- Sole of a gripping robot finger, made 18 a year. Datum: the sole plane, z = 0 and up; r is the distance from the claw's axis, in mm.
- It carries six sprung steel hooks of 0.8 wire, coiled round a common 3 × 30 pin at r 53.5, z 6. Each coil is 3 wide.
- Each point stands 2 below the sole at r 44.5, its shank sloping at 58°. The hooks are preloaded, with 1.6 N at the point, and need a stop against outward drag; one hook may take 11 N. They must yield upward singly.
- Above sits a pad, 36 wide, from r 27 to 58, with pilots for 2.2 mm tapping screws at r 32 and 45, 15.5 to either side. Its underside leaves 3 for a plate out to r 50.8. A room in it for coils and ribs, from r 50.2 to 56.8, and below z 6 from r 47.5, is 30.6 wide and reaches up to z 9.3; its end walls keep the pin in.
- The finger turns 17.5° inward while gripping. The points must still lead the sole.
- Rough rock, dust.

Pin and stop both belong in this one piece, because their distance sets how far the points stand out. It is printed in PA12, and the pin's bore is then reamed through all ribs in one pass.

The plate is 3 mm thick. Ribs 1 mm wide, and 1.7 mm at the two ends, carry the pin and part the coils. With 3.6 mm of room for each coil, the hooks sit at 4.6 mm pitch.

Each hook passes a slot 1.4 mm wide. The slot's outer end slopes with the shank and is the stop. Drag of 11 N acts 8 mm below the pin, the preload of 1.6 N 9 mm inboard of it, and the stop about 7.6 mm from it, so the stop bears some 13 N. The round wire meets its flat face on a line 1.2 mm long, at first with about 130 MPa. That is more than PA12 bears, so the wire beds in: a groove 0.25 mm wide and 0.02 mm deep brings it down to about 45 MPa, and shifts the point by only 0.03 mm. Inward the slot is 6 mm long, so a hook can give.

From r 46 the sole rises at 17.5°, so the toe does not touch before the points when the finger closes. Screw heads are sunk 1.8 mm, with 1.2 mm left beneath them. On one side the round seat at r 45 reaches 0.1 mm into the end hook's slot. That alone would leave feather edges, and a flake of them can jam the hook. The head stays 0.4 mm clear of the wire, which is too little for a wall between them, so the seat opens into the slot over a width of 3.6 mm. The edges there are square, on plastic at least 0.7 mm thick.

The model, in CadQuery:

```python
"""Pad cover. The sole. Its ribs carry the spines' pin, and each hook comes through a slot whose outer end is its stop, so this one piece sets the points. The spines are the hooks. x is r, and the sole plane lies at z = -67."""

import math
import cadquery as cq

M2_HOLE = 2.4
M2_HEAD_HOLE = 4.6
PAD_IN = 27
PAD_OUT = 58
PAD_W = 36
PAD_TOP = -54
PAD_SOLE = -67
TOE_X = 46
COVER_OUT, COVER_T, COVER_SEAT, COVER_SCREW_Y, COVER_SCREW_X, RIB_T, RIB_R = 50.5, 3, 1.2, 15.5, (32, 45), 1, 3
SPINES, SPINE_PITCH, SPINE_D, SPINE_ANGLE, SPINE_GIVE, SPINE_SLOT = 6, 4.6, 0.8, 58, 2, (6, 1.4)
SPINE_AT, SPINE_PIN, SPINE_PIN_L = (53.5, -61), 3, 30  # the pin lies outboard of the points, so that drag turns them into the rock
SPINE_COIL = 2
SPINE_TURNS = 2
SPINE_LEAD = 0.85
SPINE_TAIL_RISE = 3
SPINE_ARM = 2.5
SPINE_ARM_FALL = 35
SPINE_BEND = 2
SPINE_STOP = (3.3, 4.5)  # the cover bears on the shank between these distances from the point
SEAT_MOUTH = 3.6  # width of the opening between a head's seat and the end hook's slot
FINGER_TURN = 17.5


def sin(degrees):
    return math.sin(math.radians(degrees))


def cos(degrees):
    return math.cos(math.radians(degrees))


def turned(point, degrees):
    x, y = point
    return cq.Vector(x * cos(degrees) - y * sin(degrees), x * sin(degrees) + y * cos(degrees))


SPINE_ROWS = [SPINE_PITCH * (k - (SPINES - 1) / 2) for k in range(SPINES)]
SPINE_WRAP = 360 * SPINE_TURNS + 180 + SPINE_TAIL_RISE + SPINE_ARM_FALL
SPINE_SIDE = SPINE_LEAD * SPINE_WRAP / 720  # the tail lies this far to one side of its row, and the hook to the other
COVER_SCREWS = [(x, way * COVER_SCREW_Y) for x in COVER_SCREW_X for way in (1, -1)]
SPINE_HOOK = turned((-SPINE_ARM, SPINE_COIL - SPINE_BEND), SPINE_ARM_FALL) + turned((0, SPINE_BEND), SPINE_ANGLE)
SPINE_SHANK = (SPINE_AT[1] + SPINE_HOOK.y + SPINE_D / 2 * cos(SPINE_ANGLE) - PAD_SOLE + SPINE_GIVE) / sin(SPINE_ANGLE)
SPINE_END = SPINE_HOOK + turned((-SPINE_SHANK, SPINE_D / 2), SPINE_ANGLE)


def toe_relief():
    rise = (PAD_OUT - TOE_X) * sin(FINGER_TURN) / cos(FINGER_TURN)
    return (
        cq.Workplane("XZ")
        .polyline([(TOE_X, PAD_SOLE), (PAD_OUT, PAD_SOLE), (PAD_OUT, PAD_SOLE + rise)])
        .close()
        .extrude(PAD_W, both=True)
    )


seat = PAD_SOLE + COVER_T
low, high = (SPINE_END + cq.Vector(*SPINE_AT) + turned((along, -SPINE_D), SPINE_ANGLE) for along in SPINE_STOP)

cover = cq.Workplane("XY", origin=((PAD_IN + COVER_OUT) / 2, 0, PAD_SOLE)).box(
    COVER_OUT - PAD_IN, PAD_W, COVER_T, centered=(True, True, False)
)
ribs = (
    cq.Workplane("XZ")
    .polyline([
        (COVER_OUT - RIB_R / 2, PAD_SOLE),
        (SPINE_AT[0], PAD_SOLE),
        SPINE_AT,
        (COVER_OUT, SPINE_AT[1]),
        (COVER_OUT - RIB_R / 2, seat),
    ])
    .close()
    .extrude(SPINE_PIN_L / 2, both=True)
    .union(cq.Workplane("XZ").center(*SPINE_AT).circle(RIB_R).extrude(SPINE_PIN_L / 2, both=True))
    .cut(cq.Workplane("XZ").center(*SPINE_AT).circle(SPINE_PIN / 2).extrude(SPINE_PIN_L, both=True))
)
cover = cover.union(ribs)

for y in SPINE_ROWS:
    # room for the coil
    room = (
        cq.Workplane("XZ", origin=(0, y, 0))
        .polyline([
            (COVER_OUT, PAD_SOLE),
            (PAD_OUT, PAD_SOLE),
            (PAD_OUT, PAD_TOP),
            (TOE_X, PAD_TOP),
            (TOE_X, seat),
            (COVER_OUT, seat),
        ])
        .close()
        .extrude((SPINE_PITCH - RIB_T) / 2, both=True)
    )
    # the hook's slot
    slot = (
        cq.Workplane("XZ", origin=(0, y - SPINE_SIDE, 0))
        .polyline([
            (low.x - SPINE_SLOT[0], PAD_SOLE),
            (low.x, PAD_SOLE),
            (low.x, low.y),
            (high.x, high.y),
            (high.x + seat - high.y, seat),
            (low.x - SPINE_SLOT[0], seat),
        ])
        .close()
        .extrude(SPINE_SLOT[1] / 2, both=True)
    )
    cover = cover.cut(room).cut(slot)

cover = cover.cut(toe_relief())

sole = cq.Workplane("XY", origin=(0, 0, PAD_SOLE))
cover = cover.cut(sole.pushPoints(COVER_SCREWS).circle(M2_HOLE / 2).extrude(COVER_T))

# the heads' seats open to the sides
cover = cover.cut(
    sole.pushPoints([(x, y + math.copysign(M2_HEAD_HOLE / 2, y)) for x, y in COVER_SCREWS])
    .slot2D(2 * M2_HEAD_HOLE, M2_HEAD_HOLE, 90)
    .extrude(COVER_T - COVER_SEAT)
)
# this one also opens squarely into the end hook's slot, which leaves no feather edge
mouth = COVER_SCREW_Y + SPINE_ROWS[0] - SPINE_SIDE
cover = cover.cut(
    sole.pushPoints([(COVER_SCREW_X[1], -COVER_SCREW_Y + mouth / 2)])
    .rect(SEAT_MOUTH, mouth)
    .extrude(COVER_T - COVER_SEAT)
)

result = cover
```
